A road-marking robot needs a lower box, 200 a year, that keeps spray off its electronics and links wheel axles to frame, with 950 N on one wheel at worst. From the road under the axle line (X forward, Y left, Z up), the frame's underside is at Z257, spanning X-186 to 280 and Y±184; a nose floor joins at X280, Z195; 19 mm axles enter at Z130, their M5 screws driven from below at X±15, Y±144.5 and ±168.5, and their 4 mm dowel holes reamed from there at X±15, Y±156.5; a 70 x 62 mm battery enters from the right, centred on X187, Z125.5; 28 mm pump motors pass the rear at Y±125, Z189; a motor driver that needs cooling has M4 threads 80 x 134 mm apart about X-108. Guards, pumps and a nozzle bracket are screwed on from outside, as are a battery door (M4 at X233, Z108 and 144), a pulse damper (M3 at the rear, Y-52, Z156 and 200) and a hose Y piece (M3 at the rear, Y±16, Z134); a speaker behind the front wall, centred on Y100, Z139, has M3 threads 42 mm apart each way; two leads pass the floor at X-48, Y±56 in grommets for 10 mm holes; tyres begin at Y±200, and a caster sweeps back to X312.

The box must be light, closed against spray and full of holes in known places, which suits one laser-cut blank of 1.5 mm 5052, folded up on four sides with its corner seams welded shut. The floor's underside lies at Z 85, which leaves 8 mm under the battery for a pad. Side and rear walls rise 172 mm to meet the frame; the front one stops at 110 mm, where the nose floor joins. At 364 mm wide it clears each tyre by 18 mm, and its front at X 281.5 clears the caster by 31 mm.

Four slots of 12 x 36 mm in the floor each open two axle screws to a key and a dowel hole to a reamer from below; rubber plugs then shut them against spray. The driver sits flat on the floor, which takes its heat. The sheet is too thin for threads, so guards, pumps, bracket, door, damper and Y piece get holes for pressed-in nuts. Two 6 mm drains, one near each end, let out what gets in.

The part in CadQuery (millimetres):

```python
"""Tub. z = 0 is the underside of its floor, 85 above the road."""

from math import cos, radians, sin
import cadquery as cq

TRACK = 465
SHEET = 1.5
CLEAR = {3: 3.4, 4: 4.5, 5: 5.5, 6: 6.6, 8: 9}  # clearance holes
CLINCH = {3: (4.2, 6.3, 1.5), 4: (5.4, 7.9, 2), 5: (6.4, 8.7, 2)}  # self-clinching nuts: shank, body, height
REAR = -186
CREASE = 280
HALF = 184
DECK = 277
TUBE = 20
RAIL_FOOT = DECK - TUBE
FLOOR, NOSE_FLOOR, SET_IN = 85, 195, 2
TUB_REAR = REAR + SET_IN
TUB_FRONT = CREASE + SHEET
TUB_HALF = HALF - SET_IN
DRAINS, DRAIN_D, AXLE_HOLE = [(-170, 0), (257, 0)], 6, 24
SPEAKER_AT, SPEAKER_SCREWS = (100, 139), 42  # on the tub's front wall
GUARD_FRONT_SCREWS = [(267, 179), (267, 246)]
GUARD_REAR_SCREWS = [(166, 220), (166, 244)]
TYRE_D = 260
AXLE_Z = TYRE_D / 2
FLATS_END = -55
CLAMP = (44, 42)
CLAMP_SCREWS = (30, 24)
CLAMP_ACCESS = 12
DOWEL_SPREAD = CLAMP_SCREWS[0]
CLAMP_Y = TRACK / 2 + FLATS_END - CLAMP[1] / 2
BATTERY_X = 187
HATCH = (74, 65)
HATCH_Z = 126
DOOR_SCREWS = [(233, 108), (233, 144)]
UNITS = {
    "Computer": ((74, -78), (96, 110, 32), (3, 80, 94), {"power": (32, 40), "modem": (32, -30), "board": (0, 40), "receiver": (-32, 10), "speaker": (32, 10)}),
    "Modem": ((184, -105), (70, 55, 22), (3, 56, 0), {"computer": (-15, 0), "antenna": (18, 0)}),
    "Radio": ((184, -48), (55, 35, 16), (3, 42, 0), {"board": (-12, 0), "antenna": (12, 0)}),
    "Converter": ((184, 0), (64, 44, 22), (3, 50, 0), {"in": (15, 0), "out": (-15, 0)}),
    "Relay": ((184, 48), (56, 30, 32), (3, 44, 0), {"in": (18, 0), "coil": (0, 0), "out": (-18, -7), "twin out": (-18, 7)}),
    "Fuse block": ((178, 104), (76, 64, 28), (3, 62, 0), {"battery plus": (24, 18), "battery minus": (24, 0), "relay": (24, -18), "converter": (8, -18), "minus": (-8, -18), "board": (-24, -18),
                                                          "start": (-24, 18), "charge": (0, 18), "drive": (8, 0), "precharge": (-24, 0)}),
    "Charge diode": ((96, 142), (50, 22, 14), (3, 38, 0), {"in": (-14, 0), "out": (14, 0)}),
    "Driver": ((-108, 0), (97, 150, 31), (4, 80, 134), {"plus": (-20, 20), "minus": (-20, 0), "can": (-20, -20), "right phases": (30, -55), "left phases": (30, 55), "right encoder": (8, -55), "left encoder": (8, 55)}),
    "Inertial unit": ((0, 0), (40, 56, 20), (3, 0, 44), {"board": (0, 0)}),
}
MAST_X = -48
GROMMET_HOLE = 10
PUMP_Y = 125
PUMP_Z = 189
PUMP_SCREWS = 48
PUMP_MOTOR_D = 28
PORT_GAP = 22
DAMPER_Y = -52
DAMPER_D = 34
Y_PIECE_Z = 134
OUTLET_Z = PUMP_Z - PORT_GAP / 2
BRACKET_SCREW_X = MAST_X + 34
BRACKET_SCREWS = 24
FLOOR_LEAD_Y = 56

BEND = 2 * SHEET  # outer radius of the bends
MITRE = SHEET + 0.25  # from a corner of the tub to the end of a wall
RELIEF = BEND + 0.25 + SHEET / 2  # from a corner of the tub to the end of a bend


def grid(dx, dy, at=(0, 0)):
    """The corners of a rectangle, anticlockwise; two points if one spread is 0."""
    return list(dict.fromkeys((at[0] + i * dx / 2, at[1] + j * dy / 2) for i, j in ((-1, -1), (1, -1), (1, 1), (-1, 1))))


def ring(pcd, count, start=0, at=(0, 0)):
    return [(at[0] + pcd / 2 * cos(radians(start + 360 * k / count)), at[1] + pcd / 2 * sin(radians(start + 360 * k / count))) for k in range(count)]


def side(y, z0=0):
    """The upright plane at y, with coordinates (x, height above the road), for a piece whose origin is z0 high."""
    return cq.Workplane("XZ", origin=(0, y, -z0))


def across(x, z0=0):
    """The upright plane at x, with coordinates (y, height above the road)."""
    return cq.Workplane("YZ", origin=(x, 0, -z0))


def pierce(body, plane, spots, d, reach=4):
    """Round holes through a wall that lies within reach of the plane."""
    return body.cut(plane.pushPoints(spots).circle(d / 2).extrude(reach, both=True))


def flange(length, height):
    """A wall along x and its bend, with the outer corner line through the origin and the inside toward +y."""
    outer, inner = (BEND - r * cos(radians(45)) for r in (BEND, BEND - SHEET))
    bend = (
        cq.Workplane("YZ")
        .moveTo(BEND, 0)
        .threePointArc((outer, outer), (0, BEND))
        .lineTo(SHEET, BEND)
        .threePointArc((inner, inner), (BEND, SHEET))
        .close()
        .extrude(length / 2 - RELIEF, both=True)
    )
    upright = cq.Workplane("XY", origin=(0, 0, BEND)).box(length - 2 * MITRE, SHEET, height - BEND, centered=(True, False, False))
    return bend.union(upright)


def unit_screws(name):
    at, _, (_, dx, dy), _ = UNITS[name]
    return grid(dx, dy, at)


PUMP_NUTS = [(y, z) for s in (-1, 1) for y, z in grid(0, PUMP_SCREWS, (s * PUMP_Y, PUMP_Z))]
FITTING_NUTS = [*grid(0, DAMPER_D + 10, (DAMPER_Y, OUTLET_Z)), *grid(32, 0, (0, Y_PIECE_Z))]
BRACKET_NUTS = grid(0, BRACKET_SCREWS, (BRACKET_SCREW_X, 0))
CLAMP_DOWELS = [p for s in (-1, 1) for p in grid(DOWEL_SPREAD, 0, (0, s * CLAMP_Y))]
FLOOR_LEADS = grid(0, 2 * FLOOR_LEAD_Y, (MAST_X, 0))

wall, front = RAIL_FOOT - FLOOR, NOSE_FLOOR - FLOOR
length, width, middle = TUB_FRONT - TUB_REAR, 2 * TUB_HALF, (TUB_FRONT + TUB_REAR) / 2

tub = cq.Workplane("XY", origin=(middle, 0, 0)).box(length - 2 * BEND, width - 2 * BEND, SHEET, centered=(True, True, False))
for size, height, angle, at in (
    (length, wall, 0, (middle, -TUB_HALF, 0)),
    (width, front, 90, (TUB_FRONT, 0, 0)),
    (length, wall, 180, (middle, TUB_HALF, 0)),
    (width, wall, 270, (TUB_REAR, 0, 0)),
):
    tub = tub.union(flange(size, height).rotate((0, 0, 0), (0, 0, 1), angle).translate(at))

for s in (-1, 1):
    tub = pierce(tub, side(s * TUB_HALF, FLOOR), [(0, AXLE_Z)], AXLE_HOLE)
    tub = pierce(tub, side(s * TUB_HALF, FLOOR), GUARD_FRONT_SCREWS, CLINCH[5][0])
    tub = pierce(tub, across(TUB_REAR, FLOOR), [(s * y, z) for y, z in GUARD_REAR_SCREWS], CLINCH[5][0])
    tub = pierce(tub, across(TUB_REAR, FLOOR), [(s * PUMP_Y, PUMP_Z)], PUMP_MOTOR_D + 1)
tub = pierce(tub, across(TUB_REAR, FLOOR), PUMP_NUTS + FITTING_NUTS, CLINCH[3][0])
tub = tub.cut(side(-TUB_HALF, FLOOR).center(BATTERY_X, HATCH_Z).rect(*HATCH).extrude(4, both=True).edges("|Y").fillet(2))
tub = pierce(tub, side(-TUB_HALF, FLOOR), DOOR_SCREWS, CLINCH[4][0])
tub = pierce(tub, across(TUB_FRONT, FLOOR), grid(SPEAKER_SCREWS, SPEAKER_SCREWS, SPEAKER_AT), CLEAR[3])
tub = pierce(tub, across(TUB_FRONT, FLOOR), [SPEAKER_AT, *ring(16, 6, at=SPEAKER_AT), *ring(32, 12, at=SPEAKER_AT)], 4)
tub = pierce(tub, cq.Workplane("XY"), unit_screws("Driver"), CLEAR[4])
tub = pierce(tub, cq.Workplane("XY"), BRACKET_NUTS, CLINCH[5][0])
tub = tub.cut(cq.Workplane("XY").pushPoints(CLAMP_DOWELS).slot2D(CLAMP_ACCESS + CLAMP_SCREWS[1], CLAMP_ACCESS, 90).extrude(SHEET))  # each opens two screws and a dowel hole
tub = pierce(tub, cq.Workplane("XY"), DRAINS, DRAIN_D)
tub = pierce(tub, cq.Workplane("XY"), FLOOR_LEADS, GROMMET_HOLE)

result = tub
```
